- Job: covers the drive of a linear slide over its whole length, between end plates at x = 0 and x = 585.
- Datum: z from the slide's mounting face, y from the centreline.
- It rests on two flat seats at z = 67, 39 wide: x = 0 to 14 and x = 510 to 585. M4 threads at x = 9 and 576, y = ±12. The seats' blocks are 45 wide lower down.
- Under it run a nut flange up to z = 65 (within y = ±13.5) and carriage arms up to z = 57.5. The arms turn upward at y = ±34.
- Above it a load plate passes at z = 74.
- The body's side walls end at z = 52. No side opening may admit a 12 mm finger.
- A hand may press with 150 N anywhere; nothing moving may be touched.
- Dry indoor air, 1,000 a year.

A hand's 150 N on a span of almost 500 mm decides the section. A flat sheet would sag onto the nut, so the lid is an arch extruded in 6063-T6, with a lip of 9 × 3 turned in along each edge. The lips put metal well below the 3 mm middle and so add stiffness.

Clearances are 2 mm over the nut flange and 2.5 mm between lips and carriage arms. With a 2 mm middle and 1.6 mm flanks I estimate a sag of just under 2 mm, but only for a push on the centreline. At y = 20 the same 150 N twists that open section by about 2°, and it sinks about 2.4 mm over the nut flange and 3 mm at the lip: it touches both. So the middle is 3 mm thick and the flanks are 2.6 mm, with the underside at z = 67 and the top at 70.

I take the span as 496 mm, free to tilt on the short seat and held by the long one. The section has I = 2,070 mm⁴ and J = 640 mm⁴. The worst push is at the lid's edge, y = 32:
- Sag: 0.011 × 150 × 496³ / (69,000 × 2,070) = 1.4 mm.
- Twist: 0.76 × 150 × 32 × 496 / (4 × 26,000 × 640) = 0.027 rad, where 0.76 allows for the section's resistance to warping.
- Over the nut flange: 1.4 + 13.5 × 0.027 = 1.8 mm, of 2 mm free.
- At the lip: 1.4 + 32.5 × 0.027 = 2.3 mm, of 2.5 mm free.

That is close, and must be tested.

The end plate at x = 0 follows the lid's arch. Its designer is asked to raise its top by 1 mm, from z = 69 to 70, so that it covers the lid's end.

The lid is 65 wide, which leaves 1.5 mm to each upright arm. Its edges end at z = 60, so each side slit is 8 mm high. The lips stop at y = ±23.5, 1 mm clear of the seats' blocks.

It is cut 0.3 mm short at each end. Four 4.5 mm holes are drilled in a jig; M4 button heads end at 72.2, below the load plate.

CAD program (OpenSCAD, mm):

```openscad
// Lid.

$fn = 96;

LENGTH = 585;
CLEAR_M4 = 4.5;
WALL_TOP = 52;
EDGE_R = 0.5;  // corners of the extrusions
LID_TOP = 70;
LID_T = 3;  // at 2, a hand off the centreline twists the lid onto the nut flange
LID_HALF = 32.5;
LID_FLAT_HALF = 20.5;
LID_STEP = 0.4;  // the flat middle stands proud of the flanks
LID_EDGE_Z = 60;
LID_R = 13;
LID_LIP_Y = 23.5;  // a lip turned in along each edge stiffens it against a hand
LID_LIP_T = 3;
LID_GAP = 0.3;  // at each end
LID_SCREW_END = 9;
LID_SCREW_Y = 12;
SIDES = [-1, 1];
LID_HOLES = [for (x = [LID_SCREW_END, LENGTH - LID_SCREW_END], s = SIDES) [x, s * LID_SCREW_Y, LID_TOP]];
ARC_STEPS = 24;
eps = 0.01;

module drill(points, d, depth) {
    for (p = points)
        translate(p - [0, 0, depth + eps])
            cylinder(d = d, h = depth + 2 * eps);
}

// The arch of the lid's flanks, and all under it down to the walls.
module lid_outline(top) {
    run = LID_HALF - LID_FLAT_HALF;
    rise = top - LID_EDGE_Z;
    chord = norm([run, rise]);
    h = sqrt(LID_R * LID_R - chord * chord / 4);
    cy = (LID_HALF + LID_FLAT_HALF) / 2 - h * rise / chord;
    cz = (top + LID_EDGE_Z) / 2 - h * run / chord;
    a0 = atan2(LID_EDGE_Z - cz, LID_HALF - cy);
    a1 = atan2(top - cz, LID_FLAT_HALF - cy);
    flank = [for (i = [0:ARC_STEPS])
        let (a = a0 + (a1 - a0) * i / ARC_STEPS)
        [cy + LID_R * cos(a), cz + LID_R * sin(a)]];

    polygon(concat(
        [[-LID_HALF, WALL_TOP], [LID_HALF, WALL_TOP]],
        flank,
        [for (i = [ARC_STEPS:-1:0]) [-flank[i][0], flank[i][1]]]
    ));
}

module lid_section() {
    flank_top = LID_TOP - LID_STEP;

    // arched shell and its lips, with rounded edges
    offset(r = EDGE_R) offset(delta = -EDGE_R)
        intersection() {
            lid_outline(flank_top);
            translate([-LID_HALF - 1, LID_EDGE_Z])
                square([2 * LID_HALF + 2, LID_TOP]);
            union() {
                difference() {
                    lid_outline(flank_top);
                    offset(delta = LID_STEP - LID_T) lid_outline(flank_top);
                }
                for (s = SIDES)
                    translate([s * (LID_LIP_Y + LID_HALF) / 2 - (LID_HALF - LID_LIP_Y) / 2, LID_EDGE_Z])
                        square([LID_HALF - LID_LIP_Y, LID_LIP_T]);
            }
        }

    // flat middle, with 45 degree sides, rooted in the shell
    polygon([
        [-LID_FLAT_HALF, flank_top - LID_STEP],
        [LID_FLAT_HALF, flank_top - LID_STEP],
        [LID_FLAT_HALF, flank_top],
        [LID_FLAT_HALF - LID_STEP, LID_TOP],
        [-LID_FLAT_HALF + LID_STEP, LID_TOP],
        [-LID_FLAT_HALF, flank_top]
    ]);
}

module along_x(start, length) {
    translate([start, 0, 0])
        rotate([90, 0, 90])
            linear_extrude(height = length)
                children();
}

difference() {
    along_x(LID_GAP, LENGTH - 2 * LID_GAP) lid_section();
    drill(LID_HOLES, CLEAR_M4, LID_T);
}
```
